On a hand winch, the crank arm alone gives the shaft's flats too little to push on. This piece reinforces the joint.

- Lies on the outer face of a flat S355 arm, 27 mm wide and 5 mm thick, and must act as one with it.
- From the shaft's axis, the arm is flat for 16.7 mm toward the handle and ends 17 mm the other way.
- Shaft end: 12 mm diameter, two flats 9 mm apart, running along the arm. Its M12 thread starts 4.5 mm out from the arm's inner face, and the flats run on through it.
- An M12 lock nut, 18 mm across flats, tightens on the plate. The thread leaves 2.6 mm for it.
- The frame's wall lies 6.5 mm behind the arm's inner face.
- Worst torque: 39 N m.
- Outdoors.
- 50,000 a year.

If the flats take all 39 N m on a lever of 5.3 mm, the arm's 5 mm alone would see a mean pressure of about 370 MPa, above its yield of 355. Another 2 mm of the same S355 would bring that to about 265 MPa on plain flats, and still leaves the nut its thread. But the plate and the arm's last 0.5 mm sit on the thread, whose grooves narrow the flats. Taken at the thread's pitch diameter of 10.86 mm, each millimetre there holds (10.86² − 9²) / (12² − 9²) = 0.59 as much torque. The 7 mm then count as 4.5 + 2.5 × 0.59 = 6.0 mm, and the mean pressure is about 310 MPa, still below yield.

The plate is resistance welded to the arm, face to face, on a mandrel through both holes, so both bear on the flats together. Its hole is 12.2 mm with flats 9.2 mm apart.

It is a saddle from a progressive die, 32 mm long, so it ends before the arm's bend. Both sides fold 5.5 mm down over the arm's edges, which makes the thin plate a stiffer channel, and they stay 6 mm off the wall. Inside, the saddle is 30 mm wide: 1.5 mm free on each side all but keeps the 1.6 mm bend radius off the arm's corners, so the plate lies flat for welding.

CAD program (CadQuery, mm):

```python
"""Crank plate. A saddle, folded over both edges of the arm."""

import cadquery as cq

flats_af = 9
shaft_m = 12
plate_l, plate_w, plate_t, plate_r, plate_leg = 32, 34, 2, 1.6, 5.5


def double_d(d, af, height):
    return (
        cq.Workplane("XY")
        .circle(d / 2)
        .extrude(height)
        .intersect(cq.Workplane("XY").rect(2 * d, af).extrude(height))
    )


def crank_hole():
    return double_d(shaft_m + 0.2, flats_af + 0.2, plate_t)


inside = (
    cq.Workplane("XY", origin=(0, 0, -plate_leg))
    .rect(plate_l, plate_w - 2 * plate_t)
    .extrude(plate_leg)
    .edges("|X and >Z")
    .fillet(plate_r)
)

plate = (
    cq.Workplane("XY", origin=(0, 0, -plate_leg))
    .rect(plate_l, plate_w)
    .extrude(plate_leg + plate_t)
    .edges("|X and >Z")
    .fillet(plate_r + plate_t)
    .cut(inside)
    .edges("|Y and <Z")
    .fillet(plate_t)
    .cut(crank_hole())
)

result = plate
```
